A robot base needs a top plate that carries its batteries and its equipment bridge. Make 50 a year.

The datum is the centre of the 300 mm square frame; x runs fore and aft. Side rails, 25 mm wide, run along y = ±137.5 and take M6 nuts anywhere. Neighbouring panels begin at x = ±95.5.

The bridge stands on two rails, 100 mm long and 25 mm wide, along y = ±87.5, slotted for M6 nuts underneath. It carries 100 N. Two packs, 74 mm wide, go in between from the front, held 23 mm above the surface so that their 18 mm feet clear it, and are then pressed down. Each has two snap feet, 12.3 mm across, whose barbs catch 6 mm below the pack; they sit at x = −45 and 65, y = ±49. A bundle of six leads, 8 mm thick, comes up at x = −88 on each side, y = ±103. Leave a way to strap further packs on top. Leads must not chafe. Indoor use.

The packs' feet snap into this plate and leads bend round its edges, so I choose acetal: slippery, insulating and kind to cable. The feet's barbs set the thickness at 6 mm.

The price is stiffness. Each bridge rail puts 50 N on the plate, 50 mm inside its screws. Over a 275 mm span of 189 mm width that sags about 1.4 mm under the rails, and acetal creeps. Stress is only about 2 MPa.

The outline, 189 x 300 mm, clears the panels by 1 mm and is laser cut. Notches 14.5 mm wide and 15 mm deep pass the leads. I repeat them at the rear for customers' cables. Their mouths are rounded to 3 mm in plan. The laser leaves the upper and lower edges square, and these would chafe the leads that bend over them. A rounding cutter therefore takes both edges to a radius of 1 mm; the mouths blend into the outline, so it runs right round the plate. The feet get 12.6 mm holes, and two slots of 20 x 3 mm take a strap.

Four M6 screws hold the plate to the side rails. Counterbores 3 mm deep leave their heads 0.3 mm proud. Four more come up from below into the bridge.

CAD program (build123d, mm):

```python
"""Deck."""

from build123d import *

CELL = 25
FRAME = 300
RAIL_AT = (FRAME - CELL) / 2
BRIDGE_L = 200
RISER_Y = (BRIDGE_L - CELL) / 2
CLEAR = {2: 2.2, 2.5: 2.7, 3: 3.4, 5: 5.5, 6: 6.6}  # clearance holes by thread
GUSSET_WINDOW = 11.2
DECK_T = 6
DECK_L, DECK_R, DECK_BOLT_X, DECK_SINK = 189, 8, 81, 3
NOTCH_Y, NOTCH_W, NOTCH_L, NOTCH_R = 104, 14.5, 15, 3
DECK_EDGE_R = 1  # upper and lower edges of the outline and its notches, over which the leads bend
STRAP_SLOTS, STRAP_SLOT = ((-61, -78), (-61, 78)), (20, 3)
RISER_BOLT_X = 30
FOOT_X, FOOT_Y, FOOT_HOLE = (-45, 65), 49, 12.6  # two feet snap each pack into the deck; off centre, so that it seats only in its own bay, poles ahead


def discs(points, d, z=0):
    with BuildSketch() as sketch:
        with Locations(*points):
            Circle(d / 2)
    return Plane.XY.offset(z) * sketch.sketch


DECK_BOLTS = [(a * DECK_BOLT_X, b * RAIL_AT) for a in (-1, 1) for b in (-1, 1)]
RISER_BOLTS = [(a * RISER_BOLT_X, b * RISER_Y) for b in (-1, 1) for a in (-1, 1)]

with BuildPart() as deck:
    with BuildSketch() as plan:
        RectangleRounded(DECK_L, FRAME, DECK_R)
        with GridLocations(DECK_L, 2 * NOTCH_Y, 2, 2):  # cable exits
            SlotOverall(2 * NOTCH_L, NOTCH_W, mode=Mode.SUBTRACT)
        fillet([v for v in plan.vertices() if abs(abs(v.X) - DECK_L / 2) < 0.1 and abs(abs(v.Y) - NOTCH_Y) < NOTCH_W], NOTCH_R)
        with Locations(*STRAP_SLOTS):  # for a battery strap
            SlotOverall(*STRAP_SLOT, mode=Mode.SUBTRACT)
        with Locations(*((x, s * FOOT_Y) for x in FOOT_X for s in (-1, 1))):
            Circle(FOOT_HOLE / 2, mode=Mode.SUBTRACT)
    extrude(amount=DECK_T)
    fillet([e for f in deck.faces().filter_by(Axis.Z) for e in f.outer_wire().edges()], DECK_EDGE_R)
    extrude(discs(DECK_BOLTS + RISER_BOLTS, CLEAR[6]), DECK_T, mode=Mode.SUBTRACT)
    extrude(discs(DECK_BOLTS, GUSSET_WINDOW, DECK_T), -DECK_SINK, mode=Mode.SUBTRACT)

result = deck.part
```
